- Side member on the little-finger side of a wearable toy hand. It joins the grip, back plate and palm plate.
- Datum: x forward, z up from the top of the palm plate. All sheets meet the wall square.
- Palm plate, 3 mm thick, z = 0 to −3: tabs 8 mm wide at x = 211 and 232. Beyond x = 246.2 the plate widens and blocks the wall.
- Back plate, 3 mm thick, falling 7° to the rear: a 16 mm tab centred at (59.7, −10.3) and a springy 12.1 mm tab at (115.3, −3.4).
- Foam pad under it, 3 mm thick: an 8 mm tab at (60.1, −13.2).
- Two grip sheets, 3 mm thick and 7.8 mm high, at (55.8, −49.5) and (65.1, −48.4), tilted the same 7°.
- Load: 30 N forward at the grip, reacted at the palm plate.
- Indoor toy, handled by children; 5,000 a year.

The grip hangs almost 50 mm below the palm plate, so the wall is mainly a beam in bending. A flat piece on edge suits that, and 3 mm MDF, laser-cut, gives the outline and all slots in one go.

If the wall alone takes the moment, the worst section is at x = 197, just behind the palm plate's tabs. It is 13.4 mm deep, or 90 mm³, and 30 N at 49 mm gives 1,470/90 = 16 MPa, which the board bears. At the springy tab's slot the wall is about 19 mm deep. To get that depth the top edge rises 9 mm above the back plate where the wall crosses to the palm plate, and large radii lead into the crest.

A leg drops to the grip and is still 25 mm wide at its foot, with 5 mm of board under the two slots. Slots are 0.2 mm over their tabs, for board that comes thick. The exception is the springy tab's slot, cut 12.0 mm long so that the tab takes out the shake. The front ends at x = 246, just short of the wider plate.

The part in CadQuery (millimetres):

```python
"""Outer wall, drawn flat: x is the brief's x, y is the brief's z, and the thickness runs outward from the inner face at z = 0."""

from math import cos, radians, sin
import cadquery as cq

MDF = 3  # up to 0.2 over or under
PAD = 3
PLAY = 0.2  # slot over tab
SPLIT_TAB = 12
ARCH = 7
ARCH_X = 131
WALL_TOP = 3.2
WALL_CREST = 9  # the outer wall rises highest where it bridges from the grip to the palm plate
WALL_TAB = 16
OUTER_WALL_TAB_X = 59
RAIL_SPLIT_X = 115
PAD_TAB = 8
PALM_TAB = 8
PALM_TAB_X = (211, 232)
WALL_END = 246
HOOK_AT = (55, 3)
OUTER_WALL_REAR = [(140, WALL_CREST, 60), (80, WALL_CREST, 60), (50, WALL_TOP, 60), (35, WALL_TOP, 2), (35, -12, 10), (44, -49, 2), (69, -49), (85, -8)]
OUTER_WALL_FRONT = [(197, -6.5), (204, -11, 4), (WALL_END, -6, 2), (WALL_END, 4.3, 7)]
GRIP_X = HOOK_AT[0]
GRIP_BEAM = 6  # birch plywood between the cores: four pulls of 10 N bend it by 0.5 mm, at 15 MPa
CORE_PITCH = MDF + GRIP_BEAM + 2 * PLAY
CORE_X = (GRIP_X - CORE_PITCH / 2, GRIP_X + CORE_PITCH / 2)
CORE_DEEP = 7.8
GRIP_Z = -40


def turned(point, angle, about=(0, 0)):
    x, y, a = point[0] - about[0], point[1] - about[1], radians(angle)
    return (about[0] + x * cos(a) - y * sin(a), about[1] + x * sin(a) + y * cos(a), *point[2:])


def arched(points):
    """Corners measured along the sloping back plate and square to it, turned into the wall's x and y."""
    return [turned(p, ARCH, (ARCH_X, 0)) for p in points]


def plate(points):
    body = cq.Workplane("XY").polyline([p[:2] for p in points]).close().extrude(MDF)
    for x, y, *radius in points:
        if radius:
            corner = cq.selectors.NearestToPointSelector((x, y, MDF / 2))
            body = body.edges("|Z").edges(corner).fillet(radius[0])
    return body


def slot(at, length, width, angle=0, play=PLAY):
    return (
        cq.Workplane("XY")
        .box(length + play, width + play, MDF, centered=(True, True, False))
        .rotate((0, 0, 0), (0, 0, 1), angle)
        .translate((at[0], at[1], 0))
    )


def split_slot(at, angle=0):
    """Tight on a split tab's width, free on the thickness of its sheet."""
    return slot(at, SPLIT_TAB, MDF + PLAY, angle, play=0)


wall = (
    plate([*arched(OUTER_WALL_REAR), *OUTER_WALL_FRONT])
    .cut(slot(arched([(OUTER_WALL_TAB_X, -MDF / 2)])[0], WALL_TAB, MDF, ARCH))
    .cut(slot(arched([(OUTER_WALL_TAB_X, -MDF - PAD / 2)])[0], PAD_TAB, PAD, ARCH))
    .cut(split_slot(arched([(RAIL_SPLIT_X, -MDF / 2)])[0], ARCH))
)
for x in CORE_X:
    wall = wall.cut(slot(arched([(x, GRIP_Z)])[0], MDF, CORE_DEEP, ARCH))
for x in PALM_TAB_X:
    wall = wall.cut(slot((x, -MDF / 2), PALM_TAB, MDF))

result = wall
```
